Design the landing leg of a 5 kg camera drone for hire. Five stand under its arms, so we need 1,500 a year, plus spares. Radii count from the craft's axis, depths from the middle of the arm.

- The arm is a 10 mm square tube, with its underside at depth 5.
- Two clamp saddles, at radii 102 and 145, hold the leg up against it. Each is 11 mm long along the arm, with a channel 8.25 mm wide and its floor at depth 10.5.
- The foot carries a rubber sole, 11 x 7 mm, stuck on at depth 247.5 and between radii 240 and 270.
- Below depth 100 a swinging camera mount needs everything inside radius 155.
- Hard landing: 50 N upward at the foot.
- Keep it light; wet grass and knocks are normal.

At 1,500 a year a mould pays, and glass-filled nylon takes knocks. The leg is moulded flat, 8 mm thick, and parts through its middle, with 0.6° of draft each way.

The foot stands at radius 254, well outside the head, so the leg works in bending. I make it a lattice: two chords 23 mm apart at the head that meet at the ankle, with eight rungs between them. With 50 N at the foot, the outer chord carries about 50 x 143 / 20.4 = 350 N. On 25 mm² that is 14 MPa. At depth 100 the inner chord is at radius 164, clear of the camera mount.

The head is 59 mm long and spans both saddles. A 1 mm deep notch over each saddle stops the leg from sliding along the arm. Head and shin are cored from both sides to avoid thick sections.

The foot is an oval loop with a 2.4 mm wall, and its straight underside gives the sole its 11 mm.

CAD program (FreeCAD, mm):

```python
"""Leg. Lies flat: x is the radius, y the height, and the mould parts at z = 0."""

import math

import FreeCAD as App
import Part
from FreeCAD import Vector

ARM = 10
ARM_TOP = ARM / 2
DRAFT = 0.6
LEG = 8
CLAMPS = (102, 145)
HEAD, HEAD_FOOT, HEAD_NOTCH = (94, 153), -11.5, 1
ANKLE, CHORD, RUNG = -236, 3.6, 2.6
OUTER_CHORD, INNER_CHORD = (134, 251.5), (111, 249.5)  # at the head and at the ankle
RUNGS = [(-34, -33), (-48, -63), (-76, -77), (-92, -103), (-117, -118), (-135, -140), (-158, -159), (-178, -182)]  # outer and inner end
LATTICE_FOOT, WINDOW_CORNER, HEAD_BLEND = -198, 0.7, 2.5
FOOT, FOOT_WALL, FOOT_RADIUS, FOOT_HEIGHT = (23, 12), 2.4, 254, -241.5
SADDLE_WIDTH = 11
MOULD_PLAY = 0.25
INNER_CORNER = 0.002  # radius of the side's inner corners at z = 0, which the draft widens


def on_chord(chord, z, side=0):
    """A point of a leg's chord at height z: on its middle line, or on its outer (1) or inner (-1) edge."""
    return Vector(chord[0] + (chord[1] - chord[0]) * (z - HEAD_FOOT) / (ANKLE - HEAD_FOOT) + side * CHORD / 2, z, 0)


def crossing(line, chord, side):
    """The point at which a line (point, direction) meets an edge of a chord."""
    p, u = line
    q = on_chord(chord, HEAD_FOOT, side)
    v = on_chord(chord, ANKLE, side) - q
    return p + u * ((q - p).cross(v).z / u.cross(v).z)


def inward(a, b, centre, at):
    """The direction into the material, left of the edge from a to b, at one of its ends."""
    if centre:
        return (centre - at).normalize()
    return Vector(a.y - b.y, b.x - a.x, 0).normalize()


def outline(corners, inset, z):
    """A wire at height z, moved by inset into the material on its left.

    A corner is its point, its radius and the centre of the arc that follows it, or None before a line."""
    edges, ends = [], []
    for i, (point, radius, centre) in enumerate(corners):
        last, following = corners[i - 1], corners[(i + 1) % len(corners)]
        n1 = inward(last[0], point, last[2], point)
        n2 = inward(point, following[0], centre, point)
        miter = (n1 + n2) * (1 / (1 + n1.dot(n2)))
        if radius:
            hub, reach = point - miter * radius, radius + inset
            ends.append((hub + n1 * reach, hub + n2 * reach, hub + (n1 + n2).normalize() * reach))
        else:
            ends.append((point + miter * inset, point + miter * inset, None))
    for i, (start, a, middle) in enumerate(ends):
        if middle is not None:
            edges.append(Part.Arc(start, middle, a).toShape())
        b, centre = ends[(i + 1) % len(ends)][0], corners[i][2]
        if centre:
            out = Vector(b.y - a.y, a.x - b.x, 0).normalize()
            edges.append(Part.Arc(a, centre + out * (a - centre).Length, b).toShape())
        else:
            edges.append(Part.LineSegment(a, b).toShape())
    return Part.Wire(edges).translated(Vector(0, 0, z))


def slot(a, b, radius, z):
    """The wire of a slot at height z, with a and b as the centres of its ends."""
    along = (b - a).normalize() * radius
    across = Vector(-along.y, along.x, 0)
    return Part.Wire([
        Part.LineSegment(a + across, b + across).toShape(),
        Part.Arc(b + across, b + along, b - across).toShape(),
        Part.LineSegment(b - across, a - across).toShape(),
        Part.Arc(a - across, a - along, a + across).toShape(),
    ]).translated(Vector(0, 0, z))


def notch(r):
    """The corners of a clamp's notch in the head."""
    half = (SADDLE_WIDTH + MOULD_PLAY) / 2
    return [
        (Vector(r - half, HEAD_FOOT, 0), 0, None),
        (Vector(r - half, HEAD_FOOT + HEAD_NOTCH, 0), INNER_CORNER, None),
        (Vector(r + half, HEAD_FOOT + HEAD_NOTCH, 0), INNER_CORNER, None),
        (Vector(r + half, HEAD_FOOT, 0), 0, None),
    ]


inset = LEG / 2 * math.tan(math.radians(DRAFT))
foot_end = FOOT[1] / 2
foot_in = Vector(FOOT_RADIUS - FOOT[0] / 2 + foot_end, FOOT_HEIGHT, 0)
foot_out = Vector(FOOT_RADIUS + FOOT[0] / 2 - foot_end, FOOT_HEIGHT, 0)
down = Vector(0, -foot_end, 0)

# where the inner chord runs into the round end of the foot
shin = on_chord(INNER_CHORD, HEAD_FOOT, -1)
fall = (on_chord(INNER_CHORD, ANKLE, -1) - shin).normalize()
reach = (foot_in - shin).dot(fall)
heel = shin + fall * (reach - math.sqrt(foot_end**2 - (foot_in - shin).cross(fall).Length**2))

side = [
    (Vector(HEAD[0], -ARM_TOP, 0), 0, None),
    (Vector(HEAD[0], HEAD_FOOT, 0), 0, None),
    *notch(CLAMPS[0]),
    (shin, INNER_CORNER, None),
    (heel, INNER_CORNER, foot_in),
    (foot_in + down, 0, None),
    (foot_out + down, 0, foot_out),
    (foot_out - down, 0, None),
    (on_chord(OUTER_CHORD, FOOT_HEIGHT + foot_end, 1), INNER_CORNER, None),
    (on_chord(OUTER_CHORD, HEAD_FOOT, 1), INNER_CORNER, None),
    *notch(CLAMPS[1]),
    (Vector(HEAD[1], HEAD_FOOT, 0), 0, None),
    (Vector(HEAD[1], -ARM_TOP, 0), 0, None),
]
leg = Part.makeLoft([outline(side, 0, 0), outline(side, inset, LEG / 2)], True, True)

# upper and lower bounds of the windows, from the head down
bounds = [(Vector(0, HEAD_FOOT, 0), Vector(1, 0, 0))]
for outer, inner in RUNGS:
    a, b = on_chord(OUTER_CHORD, outer), on_chord(INNER_CHORD, inner)
    along = (a - b).normalize()
    up = Vector(-along.y, along.x, 0) * (RUNG / 2)
    bounds += [(a + up, along), (a - up, along)]
bounds.append((Vector(0, LATTICE_FOOT, 0), Vector(1, 0, 0)))

cuts = []
for i in range(0, len(bounds), 2):
    top, bottom = bounds[i], bounds[i + 1]
    blend = HEAD_BLEND if i == 0 else WINDOW_CORNER
    window = [
        (crossing(top, INNER_CHORD, 1), blend, None),
        (crossing(top, OUTER_CHORD, -1), blend, None),
        (crossing(bottom, OUTER_CHORD, -1), WINDOW_CORNER, None),
        (crossing(bottom, INNER_CHORD, 1), WINDOW_CORNER, None),
    ]
    cuts.append(Part.makeLoft([outline(window, 0, 0), outline(window, inset, LEG / 2)], True, True))
hole = foot_end - FOOT_WALL
cuts.append(Part.makeLoft([slot(foot_in, foot_out, hole, 0), slot(foot_in, foot_out, hole + inset, LEG / 2)], True, True))

# coring in head and shin
core_height = (HEAD_FOOT + HEAD_NOTCH - ARM_TOP) / 2
knee, ankle = [(on_chord(OUTER_CHORD, z) + on_chord(INNER_CHORD, z)) * 0.5 for z in (LATTICE_FOOT - 3, ANKLE + 1)]
for a, b, radius in [
    (Vector(HEAD[0] + 2 + 1.1, core_height, 0), Vector(HEAD[1] - 2 - 1.1, core_height, 0), 1.1),
    (knee, ankle, 0.9),
]:
    floor = radius - 2.6 * math.tan(math.radians(2))
    cuts.append(Part.makeLoft([slot(a, b, floor, LEG / 2 - 2.6), slot(a, b, radius, LEG / 2)], True, True))

leg = leg.cut(cuts)
leg = leg.fuse(leg.mirror(Vector(0, 0, 0), Vector(0, 0, 1))).removeSplitter()

result = leg
Part.show(result)
```
